We need 100 a year of a cross member that carries one end of a raft's drive bridge. It spans two upright posts, 60 mm in diameter and 1,650 mm apart between axes. A split clamp on each post grips a 40 mm round from near the post's face out to 100 mm from the post's axis, and is pinned by a horizontal M8 bolt 70 mm from that axis. Two lengthwise aluminium beams, with ends shaped for a 40 mm round, are fixed on for good 55 mm either side of the middle. Together they bring 250 N down. The place is outdoors, above fresh water.

The clamps and the beams both want a 40 mm round, so drawn 6061 tube of 40 x 3 needs only sawing and drilling. At 1,586 mm long, each end stops 2 mm short of its post and lies in the clamp for 68 mm.

Taken as simply supported at the bolts, the tube sees 125 N x 0.70 m = 88 N m between the beams. Its section modulus is 3,000 mm³, so the stress is 29 MPa. That matters because the beams are welded on right there, which roughly halves the strength of 6061-T6; the margin is still ample. The sag comes to about 4 mm, less with the ends clamped.

One 9 mm cross hole, 38 mm from each end, takes the clamp bolt. The same two holes pin the tube in the welding jig, so the finished bridge matches the posts. Anodising follows the welding.

The model, in OpenSCAD:

```openscad
// Bridge tube, drawn standing on one end: z runs along it from there, and y, the way of the clamp bolts, lies level on the raft.

$fn = 96;

post_x = 825;
clear_m8 = 9;  // clearance hole, ISO 273 medium
tube_d = 40;
tube_wall = 3;
// from the post's axis to the tube's end, and to the bolt through the tube
tee_stop = 32;
tee_bolt_x = 70;
cross_l = 2 * (post_x - tee_stop);
along_y = [90, 0, 0];
eps = 0.01;

// [height, diameter, direction]
cross_holes = [
    for (z = [tee_bolt_x - tee_stop, cross_l - tee_bolt_x + tee_stop])
        [z, clear_m8, along_y]
];

// Drills right through a round piece that stands on z; holes are [height, diameter, direction].
module cross_drill(holes, outside) {
    for (hole = holes)
        translate([0, 0, hole[0]])
            rotate(hole[2])
                cylinder(d = hole[1], h = 2 * outside, center = true);
}

module tube(d, wall, length, holes) {
    difference() {
        cylinder(d = d, h = length);
        translate([0, 0, -eps])
            cylinder(d = d - 2 * wall, h = length + 2 * eps);
        cross_drill(holes, d);
    }
}

tube(tube_d, tube_wall, cross_l, cross_holes);
```
